This piece carries a 300 mm wafer of 0.128 kg on a robot's wrist at up to 1 g, with at most 0.5 mm of droop and 0.4 kg of mass. From the middle of its rear edge, on the underside, as (across, forward) in mm, across counting to the right as seen from above with the tips towards you: four 6-32 bolts at (±34, 6.2) and (±5.25, 12.4); two 4 mm dowels at (±34.2, 18.3); an M3 vacuum fitting in the rear face at -19; lift pins within a 70 mm circle at (0, 180.5). Three tilting pads, earthed through this piece, at (0, 126.75) and (±50.2, 199.8) each bring a ball of radius 3.7, centred 4.43 up, and a 7 mm O-ring that must snap in; two 20 x 2 x 1.5 fibre heads at (±70.5, 206.5) face each other, their 1 mm fibres leading rearward and out of the rear face in 2.2 mm sleeves at -24.5 and -13.5. Clamps 1.2 mm thick hold them from below with M1.6 screws: one of 9 x 24 under each head, at (±68.8, 206), and one of 22.3 x 4.8 under both sleeves, at (-19, 8.5). Four M3 set screws at (±34, 12) and (±5.25, 5.6) lift the piece off the wrist while levelling shims go in. Nothing may stand below the underside in service; clean-room air; 150 a year.

Stiffness, mass and bare conducting pad seats point to titanium, milled equally from both sides of an 8 mm plate so that it stays flat, then ground. The plate is 3.5 mm thick because the fibre heads need seats 2.85 mm deep, which leaves a 0.65 mm roof. Only the flange rises to 5.5 mm, to hold the M3 port.

A cutout 78.5 mm wide, open at the front, passes the lift pins with 4.2 mm to spare. Each pad's ball rests in a ground cone of 20° a side. Below it, a 6.6 mm land catches the O-ring, which then lies free in an 8 mm room.

Air and fibres run in grooves milled from below, with steps 0.6 mm deep for 0.5 mm lids. One dowel gets a round hole and the other a slot, so the spacing of the pins cannot jam the blade. Both are 4.03 mm wide, so that the blade lifts off its pins freely.

The model, in CadQuery:

```python
"""Blade.

The origin is the middle of the rear edge, on the underside. The tips point to -y, so the brief's forward is -y here; right is +x.
"""

import math
import cadquery as cq

LENGTH, WIDTH, PLATE = 222, 150, 3.5
EDGE_BREAK = 0.3  # chamfer on the outline, and lead-in of holes and pockets
TAPER_START, TAPER_END = -28.5, -144.5
NECK_BLEND, SIDE_BLEND = 20, 100
WAFER_Y, WAFER_D = -180.5, 300  # cutout, pads, step and wafer mark share the wafer's centre
CUTOUT = 78.5
SHOULDER_Y, SHOULDER_R = -210.5, 11
TIP_W, TIP_ROOT_R, TIP_CORNER_R = 12, 2.5, 1.5
TIP_FLAT, TIP_BEVEL = 5.5, 3.2
NECK_HOLE_X, NECK_HOLE_Y, NECK_HOLE_D = 35.7, -32.5, 3
NECK_HOLE_AT = [(side * NECK_HOLE_X, NECK_HOLE_Y) for side in (-1, 1)]
TEACH_SLOT_Y, TEACH_SLOT_L, TEACH_SLOT_W = -105.5, 5.5, 3
TEACH_RING_Y, TEACH_RING_D, TEACH_RING_DEEP = -79, 39.5, 0.2
WAFER_MARK_DEEP = 0.12
FLANGE_W, FLANGE, FLANGE_CORNER_R = 80, 5.5, 2.5
STEP_R, STEP_SIDE_Y = 161, -23.8
STEP_CHAMFER, STEP_ROOT_R = 0.7, 0.5
OUTER_X, INNER_X = 34, 5.25
BOLT_AT = [(side * x, y) for x, y in ((OUTER_X, -6.2), (INNER_X, -12.4)) for side in (-1, 1)]
LEVEL_AT = [(side * x, y) for x, y in ((OUTER_X, -12), (INNER_X, -5.6)) for side in (-1, 1)]
BOLT_HOLE_D, SPOTFACE_D, SPOTFACE_DEEP = 3.8, 6.4, 0.6
DOWEL_X, DOWEL_Y, DOWEL_SLOT_L = 34.2, -18.3, 5.3
DOWEL_D = 4.03  # reamed oversize, so that the blade lifts and can be shimmed by 0.35 degrees on its dowels
M3, M3_PITCH, M3_SINK_D = 3, 0.5, 3.3
PAD_CIRCLE, PAD_ANGLE = 107.5, 21
PAD_AT = [(PAD_CIRCLE / 2 * math.cos(math.radians(a)), WAFER_Y + PAD_CIRCLE / 2 * math.sin(math.radians(a))) for a in (90, 180 + PAD_ANGLE, -PAD_ANGLE)]
SEAT_MOUTH_D = 7.2
SEAT_ANGLE = 20
LAND_D, LAND_Z = 6.6, 2.55  # the cone leads the O-ring through this land, squeezed 20 % on the way
RING_ROOM_D = 8  # under the land, behind a 45 degree chamfer, the ring lies free at any tilt
RING_ROOM_Z = LAND_Z - (RING_ROOM_D - LAND_D) / 2
PORT_X = -19
PORT_Z, PORT_SINK_D, PORT_THREAD, PORT_TAP_DRILL_DEEP = 3.1, 3.1, 4, 5.5  # M3 port in the rear face
PASSAGE_D, PASSAGE_DEEP, RISER_D, RISER_Y = 2.1, 16.5, 2, -16  # drilled way from the port to the channel
CHANNEL_W, CHANNEL_DEEP, CHAMBER_D = 4, 1.6, 9  # channel in the underside, with a chamber under each pad
FEED_TURN_Y, FEED_TURN_R, CHANNEL_BLEND = -100, 30, 1  # the feed passes beside the teaching slot
LEDGE_DEEP = 0.6
DAM, TROUGH_W, BOND_LINE = 0.5, 1.5, 0.15
LEDGE = DAM + TROUGH_W
TIP_SCREW_X, TIP_SCREW_Y, TIP_SCREW_PITCH = 66.7, -206, 4.5
M16, M16_PITCH = 1.6, 0.35
POCKET_DEEP, CLAMP_PLAY = 1.3, 0.25  # the clamps seat on the floors of pockets in the underside, under flush
HEAD_X, BEAM_Y, BEAM_W = 70.5, -215, 1.5  # the beam crosses 7 behind the tips
HEAD_L, HEAD_W, HEAD_H = 20, 2, 1.5  # side-view fibre head
LENS_BACK = 1.5
HEAD_PLAY, HEAD_SUNK = 0.1, 0.05  # the head lies clear of the clamp's metal
HEAD_CLAMP_X, HEAD_CLAMP_W, HEAD_CLAMP_L, HEAD_CLAMP_R = 68.8, 9, 24, 2
HEAD_SEAT_DEEP = POCKET_DEEP + HEAD_SUNK + HEAD_H
HEAD_Y = BEAM_Y - LENS_BACK + HEAD_L / 2
FIBRE_GROOVE_W = 1.5
FIBRE_GROOVE_DEEP = 2.7
FIBRE_STEP_W = FIBRE_GROOVE_W + 2 * LEDGE
HEAD_POCKET_Y = TIP_SCREW_Y + HEAD_CLAMP_L / 2 + CLAMP_PLAY
TROUGH_END_Y = HEAD_POCKET_Y + LEDGE  # the epoxy stops short of the clamp's pocket
FIBRE_BEND_R, FIBRE_WRIST_R, FIBRE_CROSS_ANGLE = 30, 12, 55
FIBRE_FAN_Y, FIBRE_CROSS_Y, FIBRE_COVER_Y = -15, -19.5, -24
FIBRE_Z = HEAD_SEAT_DEEP - HEAD_H / 2
LEAD_D, LEAD_PITCH = 2.2, 11  # sleeves, slid over the fibres' ends, fit an amplifier's 2.2 mm sockets
LEAD_X = {side: PORT_X + side * LEAD_PITCH / 2 for side in (-1, 1)}
LEAD_GROOVE_W, LEAD_GROOVE_END = 2.5, -12
LEAD_FLARE_R, LEAD_FLARE_Y = 1.5, 0.2  # the grooves' mouths flare, and run out just behind the rear face
LEAD_GROOVE_DEEP = FIBRE_Z + LEAD_D / 2
LEAD_CLAMP_Y, LEAD_CLAMP_W, LEAD_SCREW_PITCH = -8.5, 4.8, 17.5  # strain relief under the flange
LEAD_THREAD, LEAD_DRILL_DEEP = 3.7, 4.3  # blind holes, from the underside
TIP_SCREW_AT = [(side * TIP_SCREW_X, TIP_SCREW_Y + k * TIP_SCREW_PITCH) for side in (-1, 1) for k in (1, 0, -1)]
LEAD_SCREW_AT = [(PORT_X + side * LEAD_SCREW_PITCH / 2, LEAD_CLAMP_Y) for side in (-1, 1)]


def round_path(start, corners, end):
    """An open path from start to end, by way of rounded corners (x, y, radius)."""
    path = cq.Workplane().moveTo(*start)
    points = [start, *[corner[:2] for corner in corners], end]
    for before, (x, y, radius), after in zip(points, corners, points[2:]):
        corner = cq.Vector(x, y)
        back = (cq.Vector(*before) - corner).normalized()
        ahead = (cq.Vector(*after) - corner).normalized()
        reach = radius / math.tan(back.getAngle(ahead) / 2)
        bend = corner + back * reach
        path = path.lineTo(bend.x, bend.y).tangentArcPoint(corner + ahead * reach, relative=False)
    return path.lineTo(*end)


def blade_plan():
    side, tip_in = WIDTH / 2, WIDTH / 2 - TIP_W
    corners = [
        (FLANGE_W / 2, 0, FLANGE_CORNER_R),
        (FLANGE_W / 2, TAPER_START, NECK_BLEND),
        (side, TAPER_END, SIDE_BLEND),
        (side, -LENGTH, TIP_CORNER_R),
        (side - TIP_FLAT, -LENGTH, TIP_CORNER_R),
        (tip_in, TIP_BEVEL - LENGTH, TIP_CORNER_R),
        (tip_in, SHOULDER_Y, TIP_ROOT_R),
        (CUTOUT / 2, SHOULDER_Y, SHOULDER_R),
    ]
    outline = corners[::-1] + [(-x, y, radius) for x, y, radius in corners]
    return (
        round_path((CUTOUT / 2, WAFER_Y), outline, (-CUTOUT / 2, WAFER_Y))
        .threePointArc((0, WAFER_Y + CUTOUT / 2), (CUTOUT / 2, WAFER_Y))
        .close()
    )


def channel_plan(margin=0):
    """The vacuum channel, wider by margin all round: a feed to the rear pad, and an arc from there to both prong pads."""
    rear, left, right = PAD_AT
    reach = CHANNEL_W / 2 + margin
    feed = round_path((PORT_X, RISER_Y), [(PORT_X, FEED_TURN_Y, FEED_TURN_R)], rear).offset2D(reach)
    fork = cq.Workplane().moveTo(*left).threePointArc(rear, right).offset2D(reach)
    chambers = cq.Workplane().pushPoints(PAD_AT).circle(CHAMBER_D / 2 + margin)
    channel = feed.extrude(CHANNEL_DEEP).union(fork.extrude(CHANNEL_DEEP)).union(chambers.extrude(CHANNEL_DEEP))
    outline = channel.faces("<Z").wires().val()
    if margin:
        edges = outline.Edges()

        def is_sharp(vertex):
            a, b = [e.tangentAt(end) for e in edges for end in (0, 1) if (e.positionAt(end) - vertex.Center()).Length < 0.001]
            return abs(a.dot(b)) < 0.999

        corners = [v for v in outline.Vertices() if is_sharp(v)]
        outline = outline.fillet2D(CHANNEL_BLEND + LEDGE - margin, corners)
    return cq.Workplane(obj=outline).toPending()


def fibre_way(side, covered=False, end_y=HEAD_Y + HEAD_L / 2):
    """A fibre's centre line from its sleeve, or from the start of its cover, to its head. Both follow the taper; the right one first crosses the neck."""
    taper = (WIDTH - FLANGE_W) / 2 / (TAPER_START - TAPER_END)
    start, fan_x = LEAD_X[side], -LEAD_X[-1]
    bends = [(start, FIBRE_FAN_Y, FIBRE_WRIST_R)]
    if side > 0:
        cross = math.tan(math.radians(FIBRE_CROSS_ANGLE))
        run = (fan_x + taper * (FIBRE_FAN_Y - FIBRE_CROSS_Y) - start) / (cross - taper)
        bends = [(start, FIBRE_CROSS_Y, FIBRE_WRIST_R), (start + cross * run, FIBRE_CROSS_Y - run, FIBRE_BEND_R)]
    bends.append((side * HEAD_X, FIBRE_FAN_Y - (HEAD_X - fan_x) / taper, FIBRE_BEND_R))
    begin = (start, LEAD_GROOVE_END)
    if covered:  # the cover begins on the straight behind the first bend
        (x0, y0, _), (x1, y1, _) = bends[:2]
        begin = (x0 + (x1 - x0) * (FIBRE_COVER_Y - y0) / (y1 - y0), FIBRE_COVER_Y)
        bends = bends[1:]
    return round_path(begin, bends, (side * HEAD_X, end_y))


def fibre_step_plan(side, margin=0):
    """The step for a fibre's cover, wider by margin all round; it begins ahead of the flange."""
    return fibre_way(side, covered=True).offset2D(FIBRE_STEP_W / 2 + margin)


def fibre_trough_plan(side):
    """The glue troughs on either hand of a fibre's groove."""
    around = fibre_way(side, covered=True, end_y=TROUGH_END_Y).offset2D((FIBRE_STEP_W - TROUGH_W) / 2)
    # without the round ends, the centre lines of both troughs are left
    lines = around.edges().filter(lambda e: e.geomType() == "LINE" or e.radius() > FIBRE_WRIST_R)
    return cq.Workplane().newObject(lines.vals()).toPending().offset2D(TROUGH_W / 2)


def head_clamp_plan(side, margin=0):
    return (
        cq.Workplane(origin=(side * HEAD_CLAMP_X, TIP_SCREW_Y, 0))
        .rect(HEAD_CLAMP_W - 2 * HEAD_CLAMP_R, HEAD_CLAMP_L - 2 * HEAD_CLAMP_R)
        .offset2D(HEAD_CLAMP_R + margin)
    )


def lead_clamp_plan(margin=0):
    width = LEAD_CLAMP_W + 2 * margin
    return slot_plan(PORT_X, LEAD_CLAMP_Y, LEAD_SCREW_PITCH + width, width)


def step_section(plane, wall, reach):
    """What is cut away ahead of the flange: the step's wall stands at wall, and the cut runs on to reach."""
    return (
        plane.moveTo(reach, PLATE)
        .lineTo(wall - STEP_ROOT_R, PLATE)
        .tangentArcPoint((wall, PLATE + STEP_ROOT_R), relative=False)
        .lineTo(wall, FLANGE - STEP_CHAMFER)
        .lineTo(wall + 2 * STEP_CHAMFER, FLANGE + STEP_CHAMFER)
        .lineTo(reach, FLANGE + STEP_CHAMFER)
        .close()
    )


def engraved_circle(y, diameter, deep):
    """A 90 degree V line in the top of the plate."""
    r = diameter / 2
    return (
        cq.Workplane("XZ", origin=(0, y, 0))
        .polyline([(r, PLATE - deep), (r + 2 * deep, PLATE + deep), (r - 2 * deep, PLATE + deep)])
        .close()
        .revolve(360, (0, 0), (0, 1))
    )


def drill(body, places, diameter, z, sink_d=None):
    """Through holes from height z down, with a lead-in chamfer."""
    top = cq.Workplane(origin=(0, 0, z))
    return body.copyWorkplane(top).pushPoints(places).cskHole(diameter, sink_d or diameter + 2 * EDGE_BREAK, 90)


def slot_plan(x, y, length, width, turn=0):
    return cq.Workplane(origin=(x, y, 0)).slot2D(length, width, turn)


def lead_groove_plan(side):
    half, mid = LEAD_GROOVE_W / 2, LEAD_FLARE_R * (1 - math.sqrt(0.5))
    return (
        cq.Workplane(origin=(LEAD_X[side], 0, 0))
        .moveTo(-half - LEAD_FLARE_R, LEAD_FLARE_Y)
        .threePointArc((-half - mid, LEAD_FLARE_Y - mid), (-half, LEAD_FLARE_Y - LEAD_FLARE_R))
        .lineTo(-half, LEAD_GROOVE_END)
        .threePointArc((0, LEAD_GROOVE_END - half), (half, LEAD_GROOVE_END))
        .lineTo(half, LEAD_FLARE_Y - LEAD_FLARE_R)
        .threePointArc((half + mid, LEAD_FLARE_Y - mid), (half + LEAD_FLARE_R, LEAD_FLARE_Y))
        .close()
    )


def lead_in(mouth):
    """The chamfer at a mouth in the underside."""
    return (
        mouth.extrude(2 * EDGE_BREAK)
        .faces(">Z").edges().chamfer(EDGE_BREAK)
        .translate((0, 0, -EDGE_BREAK))
    )


def cut_slot(body, x, y, length, width, top, turn=0):
    """A through slot, chamfered at both mouths."""
    mouth = lead_in(slot_plan(x, y, length + 2 * EDGE_BREAK, width + 2 * EDGE_BREAK, turn))
    return (
        body.cut(slot_plan(x, y, length, width, turn).extrude(top))
        .cut(mouth)
        .cut(mouth.mirror("XY").translate((0, 0, top)))
    )


def cut_pocket(body, plan, mouth, deep):
    """A clamp's pocket or a cover's step in the underside, with its lead-in."""
    return body.cut(plan.extrude(deep)).cut(lead_in(mouth))


# Titanium plate, milled on both sides, stress relieved and ground flat within 0.05; the flange is part of it.
flange = (
    cq.Workplane(origin=(0, STEP_SIDE_Y - 2 * STEP_CHAMFER, EDGE_BREAK))
    .box(FLANGE_W, 2 * STEP_CHAMFER - STEP_SIDE_Y, FLANGE - EDGE_BREAK, centered=(True, False, False))
    .edges("|Z and >Y").fillet(FLANGE_CORNER_R)
    .faces(">Z").edges("not <Y").chamfer(EDGE_BREAK)
    .cut(step_section(cq.Workplane("XZ", origin=(0, WAFER_Y, 0)), STEP_R, WAFER_D / 2).revolve(360, (0, 0), (0, 1)))
    .cut(step_section(cq.Workplane("YZ"), STEP_SIDE_Y, TAPER_START).extrude(FLANGE_W, both=True))
)

blade = blade_plan().extrude(PLATE).faces("|Z").edges().chamfer(EDGE_BREAK)
blade = blade.union(flange)  # the plate's chamfer stops just short of the step, where a cutter has no room

# Wrist: bolt holes, levelling threads, dowel hole and dowel slot
blade = blade.copyWorkplane(cq.Workplane(origin=(0, 0, FLANGE))).pushPoints(BOLT_AT).hole(SPOTFACE_D, SPOTFACE_DEEP)
blade = drill(blade, BOLT_AT, BOLT_HOLE_D, FLANGE - SPOTFACE_DEEP)
blade = drill(blade, LEVEL_AT, M3, FLANGE, M3_SINK_D)
blade = drill(blade, [(DOWEL_X, DOWEL_Y)], DOWEL_D, FLANGE)
blade = blade.cut(lead_in(cq.Workplane(origin=(DOWEL_X, DOWEL_Y, 0)).circle(DOWEL_D / 2 + EDGE_BREAK)))
blade = cut_slot(blade, -DOWEL_X, DOWEL_Y, DOWEL_SLOT_L, DOWEL_D, FLANGE)

# Teaching aids: neck holes, centre slot, ring, and the mark of the wafer's rear edge
blade = drill(blade, NECK_HOLE_AT, NECK_HOLE_D, PLATE)
blade = cut_slot(blade, 0, TEACH_SLOT_Y, TEACH_SLOT_L, TEACH_SLOT_W, PLATE, 90)
blade = blade.cut(engraved_circle(TEACH_RING_Y, TEACH_RING_D, TEACH_RING_DEEP))
blade = blade.cut(engraved_circle(WAFER_Y, WAFER_D, WAFER_MARK_DEEP))

# Vacuum channel, with the step and the glue trough for its cover
blade = cut_pocket(blade, channel_plan(LEDGE), channel_plan(LEDGE + EDGE_BREAK), LEDGE_DEEP)
dam = channel_plan(DAM).extrude(LEDGE_DEEP + BOND_LINE)
blade = blade.cut(channel_plan(LEDGE).extrude(LEDGE_DEEP + BOND_LINE).cut(dam))
blade = blade.cut(channel_plan().extrude(CHANNEL_DEEP))

# Pad seats: room for the O-ring, chamfer, retaining land and cone
seat = (
    cq.Workplane("XZ")
    .polyline([
        (0, 0),
        (RING_ROOM_D / 2, 0),
        (RING_ROOM_D / 2, RING_ROOM_Z),
        (LAND_D / 2, LAND_Z),
        (LAND_D / 2, PLATE - (SEAT_MOUTH_D - LAND_D) / 2 / math.tan(math.radians(SEAT_ANGLE))),
        (SEAT_MOUTH_D / 2, PLATE),
        (0, PLATE),
    ])
    .close()
    .revolve(360, (0, 0), (0, 1))
)
for x, y in PAD_AT:
    blade = blade.cut(seat.translate((x, y, 0)))

# Port, passage and riser
port = cq.Workplane("ZX", origin=(PORT_X, 0, PORT_Z))
blade = (
    blade.copyWorkplane(port).pushPoints([(0, 0)]).cskHole(M3, PORT_SINK_D, 90, PORT_THREAD)
    .copyWorkplane(port).pushPoints([(0, 0)]).hole(M3 - M3_PITCH, PORT_TAP_DRILL_DEEP)
    .copyWorkplane(port).pushPoints([(0, 0)]).hole(PASSAGE_D, PASSAGE_DEEP)
    .cut(cq.Workplane(origin=(PORT_X, RISER_Y, 0)).circle(RISER_D / 2).extrude(PORT_Z))
)

# Fibre ways with their cover steps and glue troughs, head seats, beam windows and clamp pockets
for side in (-1, 1):
    blade = cut_pocket(blade, fibre_step_plan(side), fibre_step_plan(side, EDGE_BREAK), LEDGE_DEEP)
    blade = blade.cut(fibre_trough_plan(side).extrude(LEDGE_DEEP + BOND_LINE))
    blade = cut_pocket(blade, head_clamp_plan(side, CLAMP_PLAY), head_clamp_plan(side, CLAMP_PLAY + EDGE_BREAK), POCKET_DEEP)
    blade = blade.cut(fibre_way(side).offset2D(FIBRE_GROOVE_W / 2).extrude(FIBRE_GROOVE_DEEP))
    head_seat = slot_plan(side * HEAD_X, HEAD_Y, HEAD_L + HEAD_W + 2 * HEAD_PLAY, HEAD_W + HEAD_PLAY, 90)
    blade = blade.cut(head_seat.extrude(HEAD_SEAT_DEEP))
    window = cq.Workplane(origin=(side * (HEAD_X - TIP_W / 2), BEAM_Y, 0)).rect(TIP_W, BEAM_W)
    blade = blade.cut(window.extrude(HEAD_SEAT_DEEP))
    blade = blade.cut(lead_groove_plan(side).extrude(LEAD_GROOVE_DEEP))
blade = cut_pocket(blade, lead_clamp_plan(CLAMP_PLAY), lead_clamp_plan(CLAMP_PLAY + EDGE_BREAK), POCKET_DEEP)

# Threads for the clamps: through in the prongs, blind in the flange
blade = drill(blade, TIP_SCREW_AT, M16, PLATE)
blade = blade.cut(cq.Workplane().pushPoints(LEAD_SCREW_AT).circle(M16 / 2).extrude(LEAD_THREAD))
blade = blade.cut(cq.Workplane().pushPoints(LEAD_SCREW_AT).circle((M16 - M16_PITCH) / 2).extrude(LEAD_DRILL_DEEP))

result = blade
```
